Design the shaft of a stepper motor through which a 10 mm rod passes. Measure from its drive end.

- Hub: bored 15.05 mm, bonded over the end; two opposite lugs, 3.4 mm wide, reach 4.5 mm in.
- Two ball bearings, 15 mm bore, inner rings 19.2 mm outside, at 9.2 to 16.2 and 72.2 to 79.2 mm.
- Rotor cores and two ring magnets from 20.2 to 68.2 mm, then a spacer up to the rear bearing. All slide on from the rear. The magnets are bored 17.5 mm and the spacer 17 mm. The cores are bored 17 mm, with a key 2.92 mm wide whose tip lies 7.75 mm from the axis.
- The rear cap ends at 83.2 mm; the shaft must show behind it.

The magnets work along the axis, and their flux must not leak through the shaft. The rotor is later ground while turning on the bearing seats. Loads: 1.6 N m, 67 N sideways 2.5 mm from the end, 111 N pulling toward the drive end. 20,000 a year.

Brass C360 is not magnetic, so it does not short the magnets, and it turns and reams easily. The shaft is 85 mm long with a plain 12 mm bore, 1 mm clear of the rod all round.

That leaves a 1.5 mm wall at the 15 mm ends. Torsion there is 1,600 × 7.5 / 2,934 = 4 MPa. The drive slot, 3.5 mm wide and 5 deep, takes the lugs at about 18 MPa on its flanks.

The bearing seats are 15.01 mm, for a light press fit. A 19 mm collar fills the 4 mm between the front bearing and the first core, and passes the outward pull to the bearing's inner ring.

Behind it the core seat is plain, 16.95 mm, so every core slides on with 0.05 mm of play for adhesive. A 3 mm keyway runs along it. Its floor, 7.6 mm from the axis, clears the keys by 0.15 mm and leaves 1.6 mm to the bore. Seat and journals are turned in one chucking to run true.

CAD program (FreeCAD, mm):

```python
"""Hollow shaft. z = 0 is the slotted end."""

import FreeCAD as App
import Part
from FreeCAD import Vector

FRONT_LEN = 11
SHEET_T = 0.5
SPIGOT_H = 1.5  # centres the cap in the stator bore
LEAD_IN = 0.3
CORE_SHEETS = 22
CORE_LEN = CORE_SHEETS * SHEET_T
MAGNET_T = 2
MODULE_LEN = 2 * CORE_LEN + MAGNET_T
ROTOR_FRONT_GAP = 0.5  # from the front cap's spigot to the first core
ROTOR_AT = FRONT_LEN + SPIGOT_H + ROTOR_FRONT_GAP
ROTOR_END = ROTOR_AT + 2 * MODULE_LEN
BEARING_W = 7
FRONT_BEARING_AT = 2
SPACER_LEN = 4
REAR_BEARING_AT = ROTOR_END + SPACER_LEN
SHAFT_D = 15
SHAFT_LEN = 85
SHAFT_BORE = 12  # plain
STUB = 7.2
DRIVE_SLOT_W = 3.5
DRIVE_SLOT_DEPTH = 5
JOURNAL_FIT = 0.01  # tight in the bearings
COLLAR_D = 19
SEAT_D = 17
SEAT_PLAY = 0.05  # the seat is plain; the cores slide on, and epoxy fills the play
KEY_W = 3
KEYWAY_AT = 7.6  # its floor, from the axis
COLLAR_FROM = STUB + FRONT_BEARING_AT + BEARING_W
SEAT_FROM = STUB + ROTOR_AT
SEAT_TO = STUB + REAR_BEARING_AT - 1


def revolved(profile):
    """The solid that a profile of (radius, z) sweeps about the axis."""
    points = [Vector(r, 0, z) for r, z in profile]
    face = Part.Face(Part.makePolygon(points + points[:1]))
    return face.revolve(Vector(0, 0, 0), Vector(0, 0, 1), 360)


journal, collar, seat, bore = (SHAFT_D + JOURNAL_FIT) / 2, COLLAR_D / 2, (SEAT_D - SEAT_PLAY) / 2, SHAFT_BORE / 2
shaft = revolved([(bore + LEAD_IN, 0), (journal - LEAD_IN, 0), (journal, LEAD_IN), (journal, COLLAR_FROM), (collar - LEAD_IN, COLLAR_FROM), (collar, COLLAR_FROM + LEAD_IN),
                  (collar, SEAT_FROM), (seat, SEAT_FROM), (seat, SEAT_TO - 1), (seat - LEAD_IN, SEAT_TO), (journal, SEAT_TO), (journal, SHAFT_LEN - LEAD_IN),
                  (journal - LEAD_IN, SHAFT_LEN), (bore + LEAD_IN, SHAFT_LEN), (bore, SHAFT_LEN - LEAD_IN), (bore, LEAD_IN)])

drive_slot = Part.makeBox(COLLAR_D, DRIVE_SLOT_W, DRIVE_SLOT_DEPTH, Vector(-COLLAR_D / 2, -DRIVE_SLOT_W / 2, 0))
shaft = shaft.cut(drive_slot)

r = KEY_W / 2
a = Vector(-r, KEYWAY_AT, SEAT_FROM)
b = Vector(r, KEYWAY_AT, SEAT_FROM)
c = Vector(r, KEYWAY_AT, SEAT_TO)
d = Vector(-r, KEYWAY_AT, SEAT_TO)
outline = Part.Wire([
    Part.Arc(a, Vector(0, KEYWAY_AT, SEAT_FROM - r), b).toShape(),
    Part.LineSegment(b, c).toShape(),
    Part.Arc(c, Vector(0, KEYWAY_AT, SEAT_TO + r), d).toShape(),
    Part.LineSegment(d, a).toShape(),
])
keyway = Part.Face(outline).extrude(Vector(0, COLLAR_D, 0))
shaft = shaft.cut(keyway)

result = shaft
Part.show(result)
```
